Behind a robot's mast two spouts pour drinks, and this part carries the drip tray below them, two glass sensors and a cable junction box; 10 are needed a year. It sits on a 40 mm wide arm with a T-slot along its top, which ends 97 mm behind the mast's axis; heights count from the arm's top, where the spouts end at 180 mm, 140 behind the axis and 67 to each side, and valves hang down to 63. The drip tray (200 x 80 x 25 mm, lifted out by hand) has its top at 10 mm; M12 sensors look rearward under each spout at 34, the junction box faces the mast at 36 with screws 76 mm apart, and tray and glass weigh 11 N while a hand may press 30 N on the rear edge.

Tray, sensors and box lie on different sides of the arm's end, so one printed piece replaces several brackets. Black PA12 powder needs no mould and stands juice.

A 40 mm wide spine, 10 thick, lies on the arm. Two screws 30 mm apart hold it, sunk so that 7 mm is clamped. At its end stands a 5 mm wall, 1 mm behind the arm. It has two 12.4 mm sensor holes and two 3.4 mm holes for the box, and its top at 58 mm stays under the valves.

The well behind the wall hangs below the arm's top, which leaves the glass its height. It is 201 x 81 mm, so the tray has 0.5 mm all round, and its 10 mm rim leaves enough of the tray to grip.

The weak place is the wall just under the spine. The loads make about 3.1 N·m there; if only the spine's 40 mm width counts, that is 19 MPa, under half of what PA12 bears.

The model, in FreeCAD:

```python
"""Drip shelf."""

import FreeCAD as App
import Part
from FreeCAD import Vector

SIDES = (1, -1)  # the robot's left (+x) and right
CLEAR = {3: 3.4, 4: 4.5, 5: 5.5, 6: 6.6, 8: 9}  # ISO 273 clearance holes
PROFILE = 40
HALF = PROFILE / 2
MOUNT_T = 7  # what an M5 x 16 clamps to a slot nut
SHELF_ARM_Z = 840
TUBE_X = 67
STATION_Z, STATION_Y, STATION_H, STATION_T, STATION_SPINE = SHELF_ARM_Z + HALF, 98, 58, 5, 10
STATION_SCREW_Y, SENSOR_Z, SENSOR_D = (42, 72), 894, 12
DRIP_TRAY = (200, 80, 25)
DRIP_Z = 845
DRIP_RIM = 10
DRIP_WALL = 4
DRIP_Y = STATION_Y + STATION_T + 0.5 + DRIP_TRAY[1] / 2
JUNCTION_Z = 896
JUNCTION_HOLES = 76


def rounded_box(length, width, height, radius, z):
    """A box centred on the drip tray, standing on z, with its upright edges rounded."""
    box = Part.makeBox(length, width, height, Vector(-length / 2, DRIP_Y - width / 2, z))
    upright = [e for e in box.Edges if e.BoundBox.ZLength > height / 2]
    return box.makeFillet(radius, upright)


def grid(centre, pitch_x, pitch_y=0):
    return [(centre[0] + i * pitch_x / 2, centre[1] + j * pitch_y / 2) for i in SIDES for j in (SIDES if pitch_y else (0,))]


wide, deep = DRIP_TRAY[0] + 1, DRIP_TRAY[1] + 1
under = DRIP_Z - DRIP_WALL - STATION_Z

shelf = rounded_box(wide + 2 * DRIP_WALL, deep + 2 * DRIP_WALL, DRIP_WALL + DRIP_RIM, 6 + DRIP_WALL, under)
back = Part.makeBox(wide - 12, STATION_T, STATION_H - under, Vector(-(wide - 12) / 2, STATION_Y, under))
shelf = shelf.fuse(back).removeSplitter()

# the drip tray lifts out of this well
shelf = shelf.cut(rounded_box(wide, deep, DRIP_RIM, 6, under + DRIP_WALL))

# the spine that carries it
spine_length = STATION_Y - HALF - 12
spine = Part.makeBox(PROFILE, spine_length, STATION_SPINE, Vector(-HALF, STATION_Y - spine_length, 0))
shelf = shelf.fuse(spine).removeSplitter()

for y in STATION_SCREW_Y:
    shelf = shelf.cut(Part.makeCylinder(CLEAR[5] / 2, STATION_SPINE, Vector(0, y, 0)))
    shelf = shelf.cut(Part.makeCylinder(5.5, STATION_SPINE - MOUNT_T, Vector(0, y, MOUNT_T)))

for d, spots in ((SENSOR_D + 0.4, grid((0, SENSOR_Z), 2 * TUBE_X)), (CLEAR[3], grid((0, JUNCTION_Z), JUNCTION_HOLES))):
    for x, z in spots:
        shelf = shelf.cut(Part.makeCylinder(d / 2, STATION_T, Vector(x, STATION_Y, z - STATION_Z), Vector(0, 1, 0)))

result = shelf.removeSplitter()
Part.show(result)
```
